Please design the plate that holds the rollers in a 100 mm omni wheel for an indoor robot. Each row has five rollers, and two identical plates close on it from either side of the row's mid-plane.

The roller pins are hardened steel, 3 x 40 mm. They lie tangentially on a 40.5 mm radius, equally spaced, and must not turn or rattle. Each roller is a barrel 19 mm across in the middle, and 32.8 mm long over its bushes. The hub has a 38.1 mm spigot, 2.5 mm high, and a face 4 mm from the row's mid-plane. Five 2.9 mm screws pass through both plates on a 25 mm radius, midway between the rollers.

At worst, 320 N presses one roller toward the wheel's centre. Nothing but rollers may touch the floor. We need 18,000 plates a year.

At 18,000 a year a mould is the clear choice, and glass-filled nylon, PA6-GF30, keeps the pin seats stiff. The plate is 4 mm thick, which fills the space to the hub's face.

Half-round grooves in the flat face hold the pins. They are cut to 2.96 mm diameter, so two closed plates pinch a 3 mm pin by 0.04 mm. The pockets are 33.3 mm long, leaving 0.5 mm of end play over the bushes, and they open outward through the rim.

The arms between the pockets are about 10 mm wide at their roots. A 320 N roller load gives 80 N per arm and plate: 80/(10 x 4) = 2 MPa. It passes about 2 mm beside the middle of the root, whose section modulus is 4 x 10²/6 = 67 mm³, and so adds 80 x 2/67 = 2.4 MPa of bending. The sum of 4.4 MPa is little for this nylon, which bears about 100 MPa even when moist. The screws pass inward of these roots, in line with the arms.

The rim is 95.2 mm across, 2.4 mm inside the rolling circle. The 38.2 mm bore centres on the spigot. Pockets, bore and rim have 1 degree of draft from the grooved face, where the mould parts.

The model, in CadQuery:

```python
"""Star plate. Two of these, face to face, clamp the pins of one row of rollers."""

import cadquery as cq

DRAFT = 1
ROLLERS, ROLLER_CIRCLE, ROLLER_L, ROLLER_PIN = 5, 40.5, 32, (3, 40)
BUSH_PROUD = 0.4
PIN_GRIP = 0.04
STAR_T = 4
STAR_R = 47.6
STAR_BORE = 38.2
STAR_FIX_R = 25

# A roller's pocket, which widens by the draft, and the groove of its pin
pad = (
    cq.Workplane("XY", origin=(5, 0, 0))
    .placeSketch(cq.Sketch().rect(30, ROLLER_L + 2 * BUSH_PROUD + 0.5).vertices().fillet(1.5))
    .extrude(STAR_T, taper=-DRAFT)
)
pin = cq.Workplane("XZ").circle((ROLLER_PIN[0] - PIN_GRIP) / 2).extrude((ROLLER_PIN[1] + 0.4) / 2, both=True)
pocket = pad.union(pin).val()
pockets = (
    cq.Workplane("XY")
    .polarArray(ROLLER_CIRCLE, -90, 360, ROLLERS)
    .eachpoint(lambda loc: pocket.moved(loc))
)

star = (
    cq.Workplane("XY")
    .circle(STAR_R)
    .extrude(STAR_T, taper=DRAFT)
    .cut(pockets)
    .pushPoints([(0, 0)])
    .circle(STAR_BORE / 2)
    .cutBlind(STAR_T, taper=-DRAFT)
    .polarArray(STAR_FIX_R, 90, 360, ROLLERS)
    .circle(3.2 / 2)
    .cutBlind(STAR_T, taper=-DRAFT)
)

result = star
```
